On one face of a spacecraft model, silver mirror strips frame dark solar cells. A dark sheet, 136.9 mm wide and 102 high, is already on the panel; your part lies on it and lets it show through. Neighbouring faces meet it at 45°, with the same build-up.

From the middle of the lower edge, the craft's drawing at our scale gives: cells 62.5 × 7.6 in two columns 4 mm apart, eight rows at 12.7 pitch, the first centred 5.3 up. The left column's lowest four are missing. There is a camera port, 27 across, at (−30, 16), with a fine cover outline 32 × 30 round it, and a dark slot 2.5 × 34 at (−50, 20). Dark 3 mm dots lie at x = ±58, 49.75 and 75.15 up. Visitors may touch it. Five a year.

Everything dark can be a hole, so one silver sheet gives the whole pattern with no painting or masking. ABS 0.5 mm thick is enough, since it is bonded all over, and it keeps the step at each cell shallow. The laser cuts twelve cells, the port, the slot and four dots in one pass.

The narrowest pieces are the 1.5 mm strip under the lowest right-hand cell and the 1 mm left either side of a dot, so the sheet is handled flat until it is bonded. Its underside lies 0.5 mm further out than the panel, where the face is wider, so it is cut 137.35 mm wide to meet its neighbours at the corners. The camera cover's outline is scored 0.15 mm wide and 0.3 deep, leaving 0.2 mm beneath.

The part in build123d (millimetres):

```python
"""Camera grid."""

import math
from build123d import *

DRUM_HEIGHT = 212
ACROSS_CORNERS = 360
MITRE = 22.5
SLOPE = math.tan(math.radians(MITRE))
BAND_T, FILM_T = 1, 0.5
PANEL_OUT = ACROSS_CORNERS / 2 * math.cos(math.radians(MITRE)) - BAND_T
FACE_W = 2 * PANEL_OUT * SLOPE
BAND_H = 110
FIELD_H = DRUM_HEIGHT - BAND_H
CELL_ROWS, CELL_PITCH, CELL_H, CELL_W, CELL_GAP, FIRST_ROW = 8, 12.7, 7.6, 62.5, 4, 5.3
CAMERA_ROWS, CAMERA_PORT, CAMERA_PORT_D, CAMERA_SLIT, CAMERA_SLIT_SIZE = 4, (-30, 16), 27, (-50, 20), (2.5, 34)
STRAP_ROWS = (4, 6)
STRAP_STUD_X = 58
STRAP_STUD_D = 3
STRAP_LEVELS = [FIRST_ROW + (row - 0.5) * CELL_PITCH for row in STRAP_ROWS]
SCORE_DEPTH = 0.3
CAMERA_FRAME = (32, 30)
JOINT_W = 0.15
CUT = Mode.SUBTRACT


def corners_of(width, depth=None):
    return [(x * width / 2, y * (depth or width) / 2) for x in (-1, 1) for y in (-1, 1)]


def scores(lines, width):
    """Level and upright lines (start, end), as the laser scores them."""
    with BuildSketch() as pattern:
        for (x0, y0), (x1, y1) in lines:
            with Locations(((x0 + x1) / 2, (y0 + y1) / 2)):
                Rectangle(abs(x1 - x0) + width, abs(y1 - y0) + width)
    return pattern.sketch


def camera_seams():
    """The outline of the cover round the camera's port."""
    a, b, d, c = [(CAMERA_PORT[0] + x, CAMERA_PORT[1] + y) for x, y in corners_of(*CAMERA_FRAME)]
    return [(a, b), (b, c), (c, d), (d, a)]


camera = True

cells = [(side * (CELL_W + CELL_GAP) / 2, FIRST_ROW + row * CELL_PITCH) for side in (-1, 1) for row in range(CELL_ROWS)
         if not (camera and side < 0 and row < CAMERA_ROWS)]
with BuildPart() as grid:
    with BuildSketch():
        Rectangle(FACE_W + 2 * FILM_T * SLOPE, FIELD_H, align=(Align.CENTER, Align.MIN))
        with Locations(*cells):
            Rectangle(CELL_W, CELL_H, mode=CUT)
        with Locations(*[(side * STRAP_STUD_X, y) for side in (-1, 1) for y in STRAP_LEVELS]):
            Circle(STRAP_STUD_D / 2, mode=CUT)
        if camera:
            with Locations(CAMERA_PORT):
                Circle(CAMERA_PORT_D / 2, mode=CUT)
            with Locations(CAMERA_SLIT):
                Rectangle(*CAMERA_SLIT_SIZE, mode=CUT)
    extrude(amount=FILM_T)
    if camera:
        extrude(Pos(0, 0, FILM_T) * scores(camera_seams(), JOINT_W), -SCORE_DEPTH, mode=CUT)

result = grid.part
```
